The tiller of a stacker tips back about a cross pin. Design that pin.

- Two steel cheeks hold it in reamed 12.03 mm holes. Each is 8 mm thick, and they measure 88.4 mm over their outer faces.
- Between them the tiller turns on two plastic bushes of 12.08 mm bore, whose middles lie 10.2 mm inside the middles of the cheeks.
- When someone pushes the upright tiller's head with 300 N against its stop, the short lever there puts 7 kN on the pin.
- A cover's inner walls stand 49 mm to each side of the middle.
- The tiller swings 80° by hand, many times a day, without grease.
- A fitter must be able to draw the pin out sideways with the cover off, using common tools.
- 300 a year.

The bores fix the diameter at 12 mm, so the question is whether that is strong enough. Each end carries 3.5 kN over a lever of 10.2 mm, which is 36 N m. On a 12 mm section that makes about 210 MPa, too near the limit of mild steel but fine for C45. It is turned from bright bar and zinc-plated, because the plastic bushes run dry and want a smooth surface that won't rust.

A head or a nut would take up room beside the cheeks. Instead there is a groove for a standard 12 mm circlip at each end, 11.5 mm across and 1.1 wide. The grooves leave 88.8 mm between the clips, so 0.4 mm of float over the cheeks. Outside each groove stand 1.6 mm of full diameter and a 0.5 mm chamfer that leads the pin in. That makes 95.2 mm overall, inside the cover's 98.

The part in CadQuery (millimetres):

```python
"""Hinge pin."""

import cadquery as cq

TURRET_T = 8
HINGE_CHEEK_X = 36.2


def turned(*profile):
    """Revolves (diameter, z) corners about z."""
    return (
        cq.Workplane("XZ")
        .polyline([(diameter / 2, z) for diameter, z in profile])
        .close()
        .revolve(360, (0, 0), (0, 1))
    )


HINGE_GRIP = 2 * (HINGE_CHEEK_X + TURRET_T) + 0.4
d = 12
groove = 11.5
clip = 1
grip = HINGE_GRIP

half = [
    (d, grip / 2),
    (groove, grip / 2),
    (groove, grip / 2 + clip + 0.1),
    (d, grip / 2 + clip + 0.1),
    (d, grip / 2 + clip + 1.7),
    (d - 1, grip / 2 + clip + 2.2),
    (0, grip / 2 + clip + 2.2),
]

result = turned(*[(a, -z) for a, z in reversed(half)], *half)
```
